The foot of a swinging lever has to follow an upright rail, and this part joins the lever's bearings to the rail's guide block. Take the block's mounting face as datum: it is 60 mm wide and 97 long, with four M8 threads, 10 mm deep, in a 40 mm square. Two ball bearings of 20 mm bore sit side by side in the lever. They begin 30 mm from the datum and together are 24 mm wide; their inner rings must be held. The lever's back passes 26 mm from the datum, with a 37 mm opening round the pin. At worst the lever pushes 2.6 kN across the rail, 42 mm from the datum, reversing with every stroke. The product takes one, so 120 are made each year.

The pin and its mounting disc are one piece, turned from C45 bar, so there is no joint to work loose under a reversing load. At the root of the 20 mm journal, 2.6 kN at 12 mm gives 40 MPa.

The disc is 84 mm across, which takes in the 40 mm square of screws with their counterbores. It is 22 mm thick and leaves 4 mm to the lever's back. The four M8 heads are sunk 10 mm, below its surface. A 26 mm collar, 8 mm high, passes through the lever's opening and sets the bearings at 30 mm. The journal is 23.8 mm long, 0.2 less than the pair, so a washer under a screw in the M8 end thread clamps the inner rings and not the pin.

CAD program (build123d, mm):

```python
"""Foot slider."""

from build123d import *

SIDES = (-1, 1)
UP = (0, 0, 1)
UNDER = (Align.CENTER, Align.CENTER, Align.MAX)


def grid(dx, dy, x=0, y=0):
    return [(x + i * dx / 2, y + k * dy / 2) for i in SIDES for k in SIDES]


PITCH = {3: 0.5, 4: 0.7, 5: 0.8, 6: 1, 8: 1.25, 10: 1.5, 12: 1.75, 30: 2}
CLEAR = {3: 3.4, 4: 4.5, 5: 5.5, 6: 6.6, 8: 9, 10: 11, 12: 13.5}
COUNTERBORE = {3: 6.5, 4: 8, 5: 10, 6: 11, 8: 14, 10: 18, 12: 20}
BLOCK = {15: (28, 34, 61, (26, 26), 4, 5), 20: (30, 44, 92, (50, 32), 5, 6), 25: (40, 48, 84, (35, 35), 6, 8), 30: (45, 60, 97, (40, 40), 8, 10)}
BEARING = {"688": (8, 16, 5), "6004": (20, 42, 12), "6005": (25, 47, 12), "6203": (17, 40, 12), "6205": (25, 52, 15)}
BEARING_PAIR = 24
FOOT_SLIDER_D, FOOT_SLIDER_T, FOOT_SLIDER_SEAT, COLLAR_H = 84, 22, 10, 8
END_FLOAT = 0.2


def facing(way, points):
    return [Location(Plane(point, z_dir=way)) for point in points]


def above(z, spots):
    return facing(UP, [(x, y, z) for x, y in spots])


def drill(places, d, depth):
    with Locations(places):
        Cylinder(d / 2, depth, align=UNDER, mode=Mode.SUBTRACT)


def clear(places, m, depth, sunk=0):
    """Clearance holes for screws of size m, counterbored if sunk."""
    drill(places, CLEAR[m], depth)
    if sunk:
        drill(places, COUNTERBORE[m], sunk)


def tap(places, m, depth, blind=True, pitch=None):
    """Tapped holes; a blind one is drilled three pitches deeper than its thread."""
    drill(places, m, depth)
    if blind:
        pitch = pitch or PITCH[m]
        drill(places, round(m - pitch + 0.001, 1), depth + 3 * pitch)


def outline(corners, r=0):
    """A flat face through the corners (x, y) or (x, y, radius)."""
    with BuildSketch() as shape:
        area = sum(a[0] * b[1] - a[1] * b[0] for a, b in zip(corners, corners[1:] + corners[:1]))
        Polygon(*[corner[:2] for corner in (corners if area > 0 else corners[::-1])], align=None)
        for x, y, *own in corners:
            if radius := own[0] if own else r:
                fillet(shape.vertices().sort_by_distance((x, y, 0))[0], radius)
    return shape.sketch


def turned(profile, mode=Mode.ADD):
    """Revolves the corners (diameter, z) about z."""
    revolve(Plane.XZ * outline([(d / 2, *rest) for d, *rest in profile]), Axis.Z, mode=mode)


journal, collar = BEARING["6004"][0], FOOT_SLIDER_T + COLLAR_H
tip = collar + BEARING_PAIR - END_FLOAT
with BuildPart() as slider:
    turned([(0, 0), (FOOT_SLIDER_D - 2, 0), (FOOT_SLIDER_D, 1), (FOOT_SLIDER_D, FOOT_SLIDER_T - 2), (FOOT_SLIDER_D - 4, FOOT_SLIDER_T), (journal + 6, FOOT_SLIDER_T),
            (journal + 6, collar), (journal, collar), (journal, tip - 1), (journal - 2, tip), (0, tip)])
    clear(above(FOOT_SLIDER_T, grid(*BLOCK[30][3])), 8, FOOT_SLIDER_T, sunk=FOOT_SLIDER_SEAT)
    tap(above(tip, [(0, 0)]), 8, 18)

result = slider.part
```
